We need 50 pinions a year for the waist drive of a welding arm. Each sits on a servomotor shaft, 14 mm across and 42 mm long from the motor's face, with a 5 mm key from 27 to 41 mm and an M5 thread, 12.5 mm deep, in its end. It meshes with a 94-tooth, module 1.5 wheel whose teeth lie 25 to 41 mm from the motor's face, at 87 mm centres. A wall stands 56 mm from that face. Two M12 screw heads, 18 mm across, stand out from it to 44 mm from the face, their axes 31.6 mm from the pinion's. The pinion must pass a 40 mm hole with the motor. Peak torque is 12 N m at up to about 5,350 rpm, in grease. The motor's bearings won't stand a press fit.

Centres of 87 mm at module 1.5 call for 116 teeth in all, so the pinion has 22 and measures 36 mm over its tips; it passes the 40 mm hole. Its 18 mm face overlaps the wheel by 1 mm at each side.

To spare the motor's bearings, the bore is ground to 14.02 mm and slides on. A 6 mm cap closes the far end, and an M5 screw through it clamps the pinion on the shaft's end. With a 5 mm high screw head the stack ends 53 mm from the motor, 3 mm short of the wall. The cap clears the two M12 heads beside it by 8.6 mm.

The key carries 12 / 0.007 = 1.7 kN on 2.1 × 12 mm, or 68 MPa. The keyway is slotted, as a broach can't pass the closed end. A 20 mm relief under the cap gives the grinding wheel and the slotting tool their run-out: the keyway's corners lie on a 19.3 mm circle, so in a 19 mm relief the tool would strike the wall. That leaves 4.6 mm under the tooth roots. The cap is 28 mm across, less than the 29.25 mm tooth root, so the hob runs clear over it. 16MnCr5, case-hardened, gives hard flanks on a tough core.

CAD program (CadQuery, mm):

```python
"""Waist pinion. It slides onto the motor's keyed shaft, and a screw clamps its cap on the shaft's end, which spares the motor's bearings a press.
z = 0 is the toothed end, 24 mm from the motor's face; z points away from the motor."""

import math
import cadquery as cq

CLEAR = {3: 3.4, 4: 4.5, 5: 5.5, 6: 6.6, 8: 9, 10: 11, 12: 13.5, 16: 18}
WAIST_GEARS = (1.5, 22)  # module, pinion
BACKLASH = 0.06
PINION_KEY = (14, 5)
PINION_FACE, PINION_CAP, PINION_RELIEF, PINION_FIT = 18, (28, 24), (20, 15), PINION_KEY[0] + 0.02  # across, top; run-out for slotting tool and wheel: across, from; F6 on the bought shaft


def teeth(module, count, width):
    """The gaps between involute teeth of 20 degrees; a tooth stands on +x."""
    pitch, pressure = module * count / 2, math.radians(20)
    base, root, over = pitch * math.cos(pressure), pitch - 1.25 * module, pitch + 1.25 * module
    middle = (base + over) / 2

    def involute(r):
        angle = math.acos(min(base / r, 1))
        return math.tan(angle) - angle

    def point(r, side):
        half_gap = (math.pi * module / 2 + BACKLASH) / (2 * pitch) - involute(pitch) + involute(r)
        return (r * math.cos(half_gap), side * r * math.sin(half_gap))

    gap = (
        cq.Workplane("XY")
        .moveTo(*point(root, -1))
        .lineTo(*point(base, -1))
        .threePointArc(point(middle, -1), point(over, -1))
        .lineTo(*point(over, 1))
        .threePointArc(point(middle, 1), point(base, 1))
        .lineTo(*point(root, 1))
        .close()
        .extrude(width)
    )
    return cq.Workplane("XY").polarArray(0, 180 / count, 360, count).eachpoint(gap.val())


def key_top(shaft, key):
    """From the axis to the floor of a hub's keyway, DIN 6885."""
    return shaft / 2 + {3: 1.4, 4: 1.8, 5: 2.3, 6: 2.8}[key]


# Blank with its cap and screw hole
pinion = (
    cq.Workplane("XY")
    .circle(36 / 2)
    .extrude(PINION_FACE)
    .faces(">Z")
    .workplane()
    .circle(PINION_CAP[0] / 2)
    .extrude(PINION_CAP[1] - PINION_FACE)
    .edges("%CIRCLE")
    .chamfer(0.5)
    .faces(">Z")
    .workplane()
    .hole(CLEAR[5])
)

# Shaft bore with its lead-in chamfer
pinion = (
    pinion.copyWorkplane(cq.Workplane("XY"))
    .circle(PINION_FIT / 2)
    .cutBlind(PINION_FACE)
    .faces("<Z")
    .edges(cq.selectors.RadiusNthSelector(0))
    .chamfer(0.5)
)

# Run-out
pinion = (
    pinion.copyWorkplane(cq.Workplane("XY", origin=(0, 0, PINION_RELIEF[1])))
    .circle(PINION_RELIEF[0] / 2)
    .cutBlind(PINION_FACE - PINION_RELIEF[1])
)

pinion = pinion.cut(teeth(*WAIST_GEARS, PINION_FACE))

# Keyway
top = key_top(*PINION_KEY)
pinion = (
    pinion.copyWorkplane(cq.Workplane("XY"))
    .center(top / 2, 0)
    .rect(top, PINION_KEY[1])
    .cutBlind(PINION_FACE)
)

result = pinion
```
